- Job: the turning shoulder of a six-axis arm. It carries the upper arm and its motor.
- Datum: upright J1 axis and the slewing reducer's output face. That face has a 120 mm pilot, eight M8 screws from below on 98 mm, and a 6 mm grease port at 49 mm radius. A 47 × 7 mm shaft seal sits in the middle, round the cable tube.
- The level J2 axis is 130 mm forward and 254 up. The upper arm's hub is 136 mm wide and 180 across. On one side its reducer output has a 118 mm pilot and eight M8 on 92 mm.
- On the other side a bearing support bolts on, 70 mm from the mid-plane, with four M8 on 120 × 68 mm round the motor axis and two 8 mm dowels, 124 mm apart, level with it.
- Motor: 80 mm square, 130 long, axis 22 mm behind J1 and 117 up, with a belt to J2. It hangs on a 124 × 88 mm plate with four M5 on 106 × 52 mm, the long way along the belt.
- A cover closes the belt's side, with eight M4 in the rim, 114 mm from the mid-plane.
- It pushes a loose stop ring's lug at 75 to 108 mm radius.
- Peak torque: 660 N m at J1, 900 at J2.
- 100 a year.

The shape joins a round foot, a motor room and a belt tray, so I cast it in A356 in sand, with 2° draft, and mill only the seats. The mould opens across the arm. It parts at the cheek's inner face and, round the foot, at the mid-plane. If the bridge round the motor, the sloping top, the foot's underside and the recess for the support ran straight along that draw, they would tear the sand, so they have the 2° too, 3.5 mm in each 100. The bridge's radius grows by 5 mm from the support to the cheek, and the room inside grows with it. Under the foot the draft only adds stock, up to 4 mm at the parting, and the milling takes it off.

Draft can't free two places: at the front and the back the round body bulges out behind the cheek and would lock the sand between them. A loose core forms the hollow at the front. The one at the back is less than 2 mm deep; the pattern-maker fills it in, which the model doesn't show.

Only the drive cheek is part of the casting. The other side stays open, because the upper arm with its reducer must slide in sideways. The cheek's inner face and the 118 mm pilot are milled in one set-up, so the gap to the turning hub does not depend on the casting.

The cheek's floor is 12 mm thick under the reducer's screws and the motor's plate and 16.5 between them, and the tray's rim is 12; the round body has 7 mm walls. The foot's floor is 18 mm, for the M8 threads. At J1's peak those screws hold by friction 660 / 0.049 / 8 = 1.7 kN each.

A rib inside carries the grease port up and out to a plug at the back. A cast lug under the foot, 14° wide, pushes the stop ring.

The model, in CadQuery:

```python
"""Turret. x points forward and z up the J1 axis, from the underside of the arm's base: the slewing reducer's output face is at z = 226. The drive cheek is at -y."""

import math
import cadquery as cq


def polar(r, angle, about=(0, 0)):
    return about[0] + r * math.cos(math.radians(angle)), about[1] + r * math.sin(math.radians(angle))


def ring(pcd, count, start=0, about=(0, 0)):
    return [polar(pcd / 2, start + 360 * k / count, about) for k in range(count)]


def corners(u, v, about=(0, 0), turn=0):
    return [polar(b * v, turn + 90, polar(a * u, turn, about)) for a, b in ((1, 1), (-1, 1), (-1, -1), (1, -1))]


CLEAR = {3: 3.4, 4: 4.5, 5: 5.5, 6: 6.6, 8: 9, 10: 11, 12: 13.5}
HEAD = {3: 5.5, 4: 7, 5: 8.5, 6: 10, 8: 13, 10: 16, 12: 18}  # ISO 4762
STOCK = 2.5  # on the machined faces of castings
DRAFT = math.tan(math.radians(2))
LEAD = 0.5  # lead-in chamfers
PILOT = 2  # depth of the recess that centres a reducer's output
MASTER_D, MASTER_DEEP = 4.02, 6  # reamed holes for the pins of the mastering gauges; each pair is in line when its axis is at 0
J2_OUT = 130
J2_UP = 480
SERVO_FRAME = 80
REDUCER = {  # they are ordered with the arm's own input shafts and bolt circles
    "J1": dict(out_z=26, out_d=120, out_pcd=98, out_n=8, out_m=8),
    "J2": dict(out_d=118, out_pcd=92, out_n=8, out_m=8, shaft=14),
}
BELT_PITCH, BELT_TEETH, PULLEY_TEETH = 5, 110, 28
J2_CENTRES = (BELT_TEETH - PULLEY_TEETH) * BELT_PITCH / 2  # the distance between the pulleys at which the belt is taut
MOTOR_PLATE = dict(w=124, h=88, u=53, v=26, m=5)
BASE_R = 118
J1_SEAT = 200
GREASE_THREAD = 10
GREASE_WAY, GREASE_WAY_D, GREASE_OUT_Z, GREASE_RIB = polar(REDUCER["J1"]["out_pcd"] / 2, 202.5), 6, 241, 22
SEAL_D = 47
SEAL_W = 7
TURRET_LUG = (82, 98, 7)
J1_CASE_TOP, J1_MASTER_Z = J1_SEAT + REDUCER["J1"]["out_z"] - PILOT - 1.5, (222, 237)
J2_AT, SHOULDER_LEAN = (J2_OUT, J2_UP), 42
J2_MOTOR = polar(-J2_CENTRES, SHOULDER_LEAN, J2_AT)
SHOULDER = [(*J2_AT, 83), (*J2_MOTOR, 98)]
INNER, FLOOR, RIM, COVER, WALL = 70, 84, 114, 135, 12
SCREWS, SCREW_M = (
    [polar(77, a, J2_AT) for a in (-44, 42, 128)]
    + [polar(92, a, J2_MOTOR) for a in (140, 222, 304)]
    + [polar(84.5, a, polar(-102.5, SHOULDER_LEAN, J2_AT)) for a in (-44, 128)]
), 4
BOLTS, BOLT_M = corners(60, 34, J2_MOTOR), 8
DOWELS, DOWEL_D = ring(124, 2, 0, J2_MOTOR), 8
TURRET_Z, TURRET_FLOOR, TURRET_TOP, TURRET_SLOPE, TURRET_BOSS, BRIDGE_R = 230, 244, 362, 10, 140, 94
SHOULDER_WINDOW = (84, 144)
CHEEK_FACE = 87
ORIGIN = [(0, 0)]


def discs(d, axis, a, b, points=ORIGIN):
    """Cylinders from a to b along an axis; the points' coordinates are the other two, in the order x, y, z."""
    if axis == "x":
        return cq.Workplane("YZ", origin=(a, 0, 0)).pushPoints(points).circle(d / 2).extrude(b - a)
    if axis == "y":
        return cq.Workplane("XZ", origin=(0, a, 0)).pushPoints(points).circle(d / 2).extrude(a - b)
    return cq.Workplane("XY", origin=(0, 0, a)).pushPoints(points).circle(d / 2).extrude(b - a)


def rects(w, h, r, at, a, b, turn=0):
    """A rounded rectangular block from y = a to b."""
    return (
        cq.Workplane("XZ", origin=(at[0], a, at[1]))
        .transformed(rotate=(0, 0, turn))
        .rect(w, h)
        .extrude(a - b)
        .edges("|Y")
        .fillet(r)
    )


def sector(inner, outer, half, angle, a, b):
    """A piece of a ring that reaches half degrees to each side of an angle, from z = a to b."""
    return (
        cq.Workplane("XY", origin=(0, 0, a))
        .moveTo(*polar(inner, angle - half))
        .lineTo(*polar(outer, angle - half))
        .threePointArc(polar(outer, angle), polar(outer, angle + half))
        .lineTo(*polar(inner, angle + half))
        .threePointArc(polar(inner, angle), polar(inner, angle - half))
        .close()
        .extrude(b - a)
    )


def outline(circles, at, grow=0):
    """A band drawn tight round circles (x, z, r), which are listed anticlockwise, at y = at."""
    pairs = list(zip(circles, circles[1:] + circles[:1]))
    normals = [math.degrees(math.atan2(b[1] - a[1], b[0] - a[0]) - math.acos((a[2] - b[2]) / math.dist(a[:2], b[:2]))) for a, b in pairs]
    first = circles[0]
    wire = cq.Workplane("XZ", origin=(0, at, 0)).moveTo(*polar(first[2] + grow, normals[0], first))
    for (a, b), here, after in zip(pairs, normals, normals[1:] + normals[:1]):
        start, middle, end = [polar(b[2] + grow, here + (after - here) % 360 * k / 2, b) for k in range(3)]
        wire = wire.lineTo(*start).threePointArc(middle, end)
    return wire.close()


def band(circles, a, b, grow=0):
    return outline(circles, a, grow).extrude(a - b)


def taper(circles, *sections):
    """A ruled loft through outlines, given as (y, grow) pairs."""
    return cq.Workplane(obj=cq.Solid.makeLoft([outline(circles, at, grow).val() for at, grow in sections], True))


def turned(profile, axis="z", at=(0, 0)):
    """A revolve of (radius, position along the axis) points."""
    if axis == "y":
        plane = cq.Workplane("XY", origin=(at[0], 0, at[1]))
    else:
        plane = cq.Workplane("XZ", origin=(at[0], at[1], 0))
    return plane.polyline(profile).close().revolve(360, (0, 0, 0), (0, 1, 0))


def seat(d, axis, mouth, floor, at=(0, 0)):
    """A bore with a lead-in at its mouth."""
    way = math.copysign(LEAD, floor - mouth)
    return turned([(0, mouth), (d / 2 + LEAD, mouth), (d / 2, mouth + way), (d / 2, floor), (0, floor)], axis, at)


def drum(r, low, top, edge):
    # the top also falls toward the support, by the draft
    slope = cq.Plane(origin=(0, 0, top), normal=(-math.tan(math.radians(TURRET_SLOPE)), DRAFT, 1))
    return (
        discs(2 * r, "z", low, top + r)
        .cut(cq.Workplane(slope).rect(4 * r, 4 * r).extrude(2 * r))
        .faces(">Z")
        .edges()
        .fillet(edge)
    )


def foot(half, low):
    """What a part is trimmed to: half its width on each side, and its underside to the draft: that is at low on the mould's parting, y = 0, and rises to both sides."""
    edge = low + DRAFT * half
    return (
        cq.Workplane("YZ", origin=(-BASE_R - 1, 0, 0))
        .polyline([(0, low), (half, edge), (half, J2_UP), (-half, J2_UP), (-half, edge)])
        .close()
        .extrude(2 * BASE_R + 2)
    )


def bridge(grow, a, b):
    """The round that the motor lies in, from y = a to b; by the draft it widens toward the cheek."""
    radius = lambda y: BRIDGE_R + grow + DRAFT * (INNER + STOCK - y)
    return turned([(0, a), (radius(a), a), (radius(b), b), (0, b)], "y", J2_MOTOR)


def turret_skin():
    top = RIM + STOCK
    deep = top - FLOOR - STOCK
    return (
        drum(BASE_R, J1_SEAT, TURRET_TOP, 14)
        .intersect(foot(RIM - 1, TURRET_Z - STOCK - DRAFT * (RIM - 1)))
        .union(discs(TURRET_BOSS + 2 * STOCK, "z", J1_SEAT, TURRET_Z))
        .union(sector(*TURRET_LUG, 180, J1_SEAT, TURRET_Z))
        .intersect(foot(BASE_R + 1, J1_SEAT + REDUCER["J1"]["out_z"] - PILOT - STOCK - DRAFT * TURRET_BOSS / 2))  # boss and lug
        .union(bridge(0, -INNER - 1, INNER + STOCK))
        .cut(taper(SHOULDER, (INNER + STOCK, 3), (COVER, 3 + DRAFT * (COVER - INNER - STOCK))))  # recess for the support
        # the cheek is a tray that opens away from the arm's middle; a loose core forms the hollow between it and the round body's front
        .union(taper(SHOULDER, (-INNER, DRAFT * (RIM - INNER)), (-top, -DRAFT * STOCK)))
        .cut(taper(SHOULDER, (-FLOOR - STOCK, -WALL - DRAFT * deep - 2), (-FLOOR - STOCK - 2, -WALL - DRAFT * deep), (-top, -WALL)))
    )


def turret_room():
    near = INNER - 16
    rib = (  # for the grease outlet
        cq.Workplane("XY", origin=(0, 0, TURRET_FLOOR))
        .center(GREASE_WAY[0] + (GREASE_RIB - BASE_R) / 2, GREASE_WAY[1])
        .slot2D(BASE_R, GREASE_RIB)
        .extrude(GREASE_OUT_Z + GREASE_RIB / 2 - TURRET_FLOOR)
    )
    return (
        drum(BASE_R - 7, TURRET_FLOOR, TURRET_TOP - 7, 8)
        .intersect(cq.Workplane("XY").box(2 * BASE_R, 2 * (RIM - 8), J2_UP, centered=(True, True, False)))
        .cut(band(SHOULDER, 2 - INNER, -COVER, 2))
        .cut(band(SHOULDER, near, COVER, 12))
        .cut(rib)
        .union(bridge(-7, -INNER - 2, near))
        .union(rects(*SHOULDER_WINDOW, 12, J2_MOTOR, 0, INNER + 8))
        .union(rects(SERVO_FRAME + 8, SERVO_FRAME + 4, 6, J2_MOTOR, -FLOOR - 8, 0, SHOULDER_LEAN))
        .union(discs(SEAL_D - 2 * STOCK, "z", J1_SEAT + 16, TURRET_FLOOR))
    )


def machine_fork(body):
    """The drive side takes the reducer's output, the other side the support. The cheek's inner face and the output's pilot are milled in one set-up."""
    r = REDUCER["J2"]
    return (
        body
        .cut(band(SHOULDER, -RIM, -RIM - STOCK, 1))
        .cut(discs(SCREW_M, "y", -RIM + 2.75 * SCREW_M, -RIM, SCREWS))
        .cut(discs(2 * CHEEK_FACE + 2, "y", -INNER, STOCK - INNER, [J2_AT]))
        .cut(seat(r["out_d"], "y", -INNER, -INNER - PILOT, J2_AT))
        .cut(discs(r["out_pcd"] + HEAD[r["out_m"]] + 5, "y", -FLOOR, -RIM - STOCK, [J2_AT]))
        .cut(discs(CLEAR[r["out_m"]], "y", -FLOOR, -INNER, ring(r["out_pcd"], r["out_n"], 0, J2_AT)))
        .cut(discs(r["shaft"] + 7, "y", -FLOOR, -INNER, [J2_AT]))
        .cut(band(SHOULDER, INNER, INNER + STOCK, 3))
        .cut(discs(BOLT_M, "y", INNER - 3 * BOLT_M, INNER, BOLTS))
        .cut(discs(DOWEL_D, "y", INNER - 1.25 * DOWEL_D - 1, INNER, DOWELS))
    )


def machine_motor_seat(body):
    plate = MOTOR_PLATE
    return (
        body
        .cut(rects(plate["w"] + 5, plate["h"] + 2, 7, J2_MOTOR, -FLOOR, -RIM - STOCK, SHOULDER_LEAN))
        .cut(discs(plate["m"], "y", -FLOOR, -FLOOR + 3.4 * plate["m"], corners(plate["u"], plate["v"], J2_MOTOR, SHOULDER_LEAN)))
    )


GREASE_OUT = (GREASE_WAY[1], GREASE_OUT_Z)

r, face = REDUCER["J1"], J1_SEAT + REDUCER["J1"]["out_z"]
around = (
    discs(3 * BASE_R, "z", J1_CASE_TOP, TURRET_Z)
    .cut(discs(TURRET_BOSS, "z", J1_CASE_TOP, TURRET_Z))
    .cut(sector(*TURRET_LUG, 180, J1_CASE_TOP, TURRET_Z))
)

turret = turret_skin().cut(turret_room())
turret = machine_fork(turret)
turret = machine_motor_seat(turret)
result = (
    turret
    .cut(around)
    .cut(discs(TURRET_BOSS, "z", J1_CASE_TOP, face - PILOT))
    .cut(discs(3 * BASE_R, "z", J1_SEAT, J1_CASE_TOP))
    .cut(seat(r["out_d"], "z", face - PILOT, face))
    .cut(seat(SEAL_D, "z", face, face + SEAL_W + 1))
    .cut(discs(r["out_m"], "z", face, TURRET_FLOOR + 1, ring(r["out_pcd"], r["out_n"])))
    .cut(discs(MASTER_D, "x", BASE_R - MASTER_DEEP, BASE_R, [(0, J1_MASTER_Z[1])]))
    .cut(discs(GREASE_WAY_D, "z", face, GREASE_OUT_Z, [GREASE_WAY]))
    .cut(discs(GREASE_THREAD - 1, "x", -BASE_R, GREASE_WAY[0] + GREASE_WAY_D / 2 + 1, [GREASE_OUT]))
    .cut(discs(GREASE_THREAD, "x", -BASE_R, 16 - BASE_R, [GREASE_OUT]))
)
```
